Under a mini quadcopter's nose hangs a case for a camera and a Wi-Fi board that gives off about 0.6 W, and this piece is its upper half, between the body's flat floor at z 10 and the belly cover's rim at z 6.3 (mm from the aircraft's middle at ground level, y to the tail). That rim is 21.7 wide from y -18.7 to 0.5, with a block 10.8 wide ahead of it to y -22.6; two screws at (±7, -11.5) pull the cover toward the floor, whose 3.4 mm bosses reach down through this piece. The camera, 4.5 square and 2.3 deep with a 4.5 lens, looks forward on an axis at z 6.3 from y -21.45 and must not shift, a 3.4 x 1.2 plug passes down at (6.5, -15.5), warm air needs a way out, partly through an 8.4 x 8 opening in the floor at (0, -15.8), and 200,000 are needed a year.

The cover's screws already squeeze this piece against the floor, so it has none of its own. It is an ABS moulding with 1.05 walls, parted at its lower rim, without slides.

The floor closes most of the top, so I leave a window of 18.1 x 7.6 there, which saves material. Further openings pass the plug and let air rise into the nose, and 3.54 holes clear the bosses.

Heat leaves through twelve slots 1.2 wide, four in each flank and four in the rear wall. They are open at the rim, so the mould forms them in its opening direction.

Two ridges over the camera, each 1 long with a 60-degree edge, reach 0.2 into it. Closing the case crushes them and clamps the camera on its seat. A flat pad that reaches 0.04 into it is too little: with a camera 0.1 small and mouldings 0.05 off, the camera lies 0.11 loose. The ridges still bite by 0.05 on the smallest, and crush easily on the largest, which stays 0.25 clear of the roof they hang from. Half of a round boss, 7 across, shields the lens and has an opening of 4.7.

The part in CadQuery (millimetres):

```python
"""Camera housing."""

import math
import cadquery as cq

SIDES = (1, -1)
DRAFT = 1.0
WALL = 1.05  # ABS shells; the least that fills
INSIDE_R = 0.25
PLAY = 0.1  # between mouldings, on each side
BOSS = 3.3
BELLY = 10.0
POST = (7.0, -11.5)  # the floor's bosses, one on each side
CASE_SEAM = 6.3
CASE_HALF, CASE_FRONT, CASE_REAR = 10.85, -18.7, 0.5
BLOCK_HALF, BLOCK_FRONT, CASE_R = 5.4, -22.6, 0.5
BARREL_R, BARREL_FRONT, LENS_OPENING = 3.5, -24.5, 4.7
CAMERA_W = 4.5
CAMERA_Y = BLOCK_FRONT + WALL + PLAY
RIDGE_X, CAMERA_GRIP = 1.5, 0.2  # two ridges are crushed by so much on the camera; 0.15 of it takes up the tolerances
CASE_VENT_W, CASE_VENT_Z, SIDE_VENTS, REAR_VENTS = 1.2, 8.6, (-14.6, -8.0, -5.6, -3.2), (2.4, 4.8)
LINK_AT = (6.5, -15.5)
LINK_WAY, AIR_WAY, AIR_WAY_Y = (6.0, 2.6), (8.4, 8.0), -15.8  # through the floor and the camera housing: for the Wi-Fi board's plug, and to let the case breathe into the nose, clear of the cell


def lean(height, degrees=DRAFT):
    return abs(height) * math.tan(math.radians(degrees))


def case_half(wall=0.0):
    """The camera case above its seam; with a wall, the room inside it."""
    height = BELLY - wall - CASE_SEAM
    top = case_plan(wall + lean(height)).moved(cq.Location((0, 0, height)))
    return cq.Workplane("XY", origin=(0, 0, CASE_SEAM)).placeSketch(case_plan(wall), top).loft(ruled=True)


def case_plan(inset=0.0):
    """The camera case's outline: a box with the camera block ahead of it."""
    half = [
        (BLOCK_HALF - inset, BLOCK_FRONT + inset),
        (BLOCK_HALF - inset, CASE_FRONT + inset),
        (CASE_HALF - inset, CASE_FRONT + inset),
        (CASE_HALF - inset, CASE_REAR - inset),
    ]
    points = [*half, *((-x, y) for x, y in half[::-1]), half[0]]
    return cq.Sketch().polygon(points).vertices().fillet(CASE_R)


def case_vents(points, length, width):
    """Slots up from the seam: air passes over the Wi-Fi board."""
    return (
        cq.Workplane("XY", origin=(0, 0, CASE_SEAM))
        .pushPoints(points)
        .rect(length, width)
        .extrude(CASE_VENT_Z - CASE_SEAM, taper=0.6)
    )


def top_way(points, length, width, radius):
    """Openings with round corners through the top wall."""
    return (
        cq.Workplane("XY", origin=(0, 0, BELLY))
        .pushPoints(points)
        .rect(length, width)
        .extrude(-WALL)
        .edges("|Z")
        .fillet(radius)
    )


# the case with its half of the round boss, hollow and open at the seam
front = cq.Workplane("XZ", origin=(0, BARREL_FRONT, CASE_SEAM))
barrel = (
    front.moveTo(BARREL_R, 0)
    .threePointArc((0, BARREL_R), (-BARREL_R, 0))
    .close()
    .extrude(-(BLOCK_FRONT + WALL / 2 - BARREL_FRONT))
)
lens_opening = (
    cq.Workplane("XZ", origin=(0, BARREL_FRONT, CASE_SEAM))
    .circle(LENS_OPENING / 2)
    .extrude(-(CAMERA_Y - BARREL_FRONT))
)
room = case_half(WALL).faces(">Z").edges().fillet(INSIDE_R)

vent_l = WALL + 1.4
vent_mid = (1 - WALL - 0.4) / 2  # from the outer face
side_vents = case_vents([(s * (CASE_HALF + vent_mid), y) for s in SIDES for y in SIDE_VENTS], vent_l, CASE_VENT_W)
rear_vents = case_vents([(s * x, CASE_REAR + vent_mid) for s in SIDES for x in REAR_VENTS], CASE_VENT_W, vent_l)

housing = case_half().union(barrel).cut(room).cut(lens_opening).cut(side_vents).cut(rear_vents)

# ridges that press the camera on its seat
tip, root = CASE_SEAM + CAMERA_W / 2 - CAMERA_GRIP, BELLY - WALL / 2
flank = lean(root - tip, 30)  # on each side of a 60-degree edge
for s in SIDES:
    ridge = (
        cq.Workplane("XZ", origin=(s * RIDGE_X, CAMERA_Y + 0.5, 0))
        .polyline([(-flank, root), (0, tip), (flank, root)])
        .close()
        .extrude(-1)
    )
    housing = housing.union(ridge)

# the body's floor closes the top
floor_way = top_way(
    [(0, (POST[1] + CASE_REAR) / 2 + 0.4)], 2 * CASE_HALF - 3.6, CASE_REAR - POST[1] - 4.4, 1
)
# the opening from the camera case into the nose
air_way = top_way([(0, AIR_WAY_Y)], *AIR_WAY, 1)
link_ways = top_way([(s * LINK_AT[0], LINK_AT[1]) for s in SIDES], *LINK_WAY, 0.5)
middle = cq.Workplane("XY", origin=(0, POST[1], BELLY)).rect(*AIR_WAY).extrude(-WALL)
posts = (
    cq.Workplane("XY", origin=(0, 0, BELLY))
    .pushPoints([(s * POST[0], POST[1]) for s in SIDES])
    .circle(BOSS / 2 + 0.12)
    .extrude(-WALL)
)
ways = floor_way.union(air_way).union(link_ways).union(middle).union(posts)

result = housing.cut(ways)
```
